Joins the suction-cup frame of a glass lifter to the drive that turns it. 200 a year.

Datum: the turning axis; x along the frame, z across it.
- Drive: a 170 mm ring with six M10 threads on a 67 mm radius, the first at 30 degrees. A 10 mm round dowel at x -67 and a diamond pin with a 6 mm shank at x +67 locate it. Both are pressed into this part.
- Two frame rails are welded on the other face, covering z ±128 to 188.
- An air coupling passes through the middle: 44 mm round with flats 36 apart. It must be turned with the frame, yet be free to find its own axis.
- Two air manifolds, each on two M5 screws, at x ±185, z ±40.
- Load: 600 kg of glass 145 mm in front of the ring, or hanging straight from it; 600 N m of turning torque.

The rails and manifolds set the outline: 410 x 376 mm, flush with the rails' outer edges. Laser-cut S355 plate suits the welds.

For thickness, take the pane hanging straight down. Each rail then pulls with about 3 kN, 61 mm from the screw circle. Counting only the ring's 170 mm of width, a 10 mm plate sees 3,000 x 61 / 2,833 = 65 MPa. Ten millimetres also gives the M5 threads and the pressed pins a good hold.

The middle opening is 46 mm round with flats 38 apart, 1 mm larger than the coupling all round. The flats turn it without forcing it off its own axis.

The pin seats are reamed to 9.98 and 5.98 mm for a press fit. The round dowel fixes the position and the diamond pin only the angle, so small errors in their spacing do no harm. Six 11 mm holes take the ring's screws, and the outer edges are broken by 0.4 mm.

The model, in CadQuery:

```python
"""Frame plate, drawn flat about the turning axis: the brief's z is y here. The rails' face lies at z = 0, the drive's ring at z = 10."""

import cadquery as cq

CLEAR = {3: 3.4, 5: 5.5, 6: 6.6, 8: 9, 10: 11, 12: 13.5, 16: 17.5, 20: 22}  # ISO 273 medium
EDGE_BREAK = 0.4  # chamfer on the long cut edges that a hand meets
RING_BOLT_R = 67
RING_BOLTS = 6
UNION_D = 44
UNION_FLATS = 36
UNION_FLOAT = 1
DOWELS = [(s * RING_BOLT_R, 0) for s in (-1, 1)]
DOWEL_SEAT = 9.98
DIAMOND_SEAT = 5.98
FRAME_PLATE, FRAME_T = (410, 376), 10
MANIFOLD_X = 185
MANIFOLD_BOLT_Z = 40

MANIFOLD_BOLTS = [(s * MANIFOLD_X, z * MANIFOLD_BOLT_Z) for s in (-1, 1) for z in (-1, 1)]

# its flats turn the union's rotor, and leave it free to find its own axis
union_opening = (
    cq.Workplane("XY")
    .circle(UNION_D / 2 + UNION_FLOAT)
    .extrude(FRAME_T)
    .intersect(
        cq.Workplane("XY")
        .rect(2 * UNION_D, UNION_FLATS + 2 * UNION_FLOAT)
        .extrude(FRAME_T)
    )
)

plate = (
    cq.Workplane("XY")
    .rect(*FRAME_PLATE)
    .extrude(FRAME_T)
    .edges("|Z")
    .fillet(6)
    .faces("|Z")
    .edges()
    .chamfer(EDGE_BREAK)
    .cut(union_opening)
    .faces(">Z")
    .workplane(origin=(0, 0, 0))
    .pushPoints(DOWELS[:1])
    .hole(DOWEL_SEAT)
    .pushPoints(DOWELS[1:])
    .hole(DIAMOND_SEAT)
    .polarArray(RING_BOLT_R, 30, 360, RING_BOLTS)
    .hole(CLEAR[10])
    .pushPoints(MANIFOLD_BOLTS)
    .hole(5)
)

result = plate
```
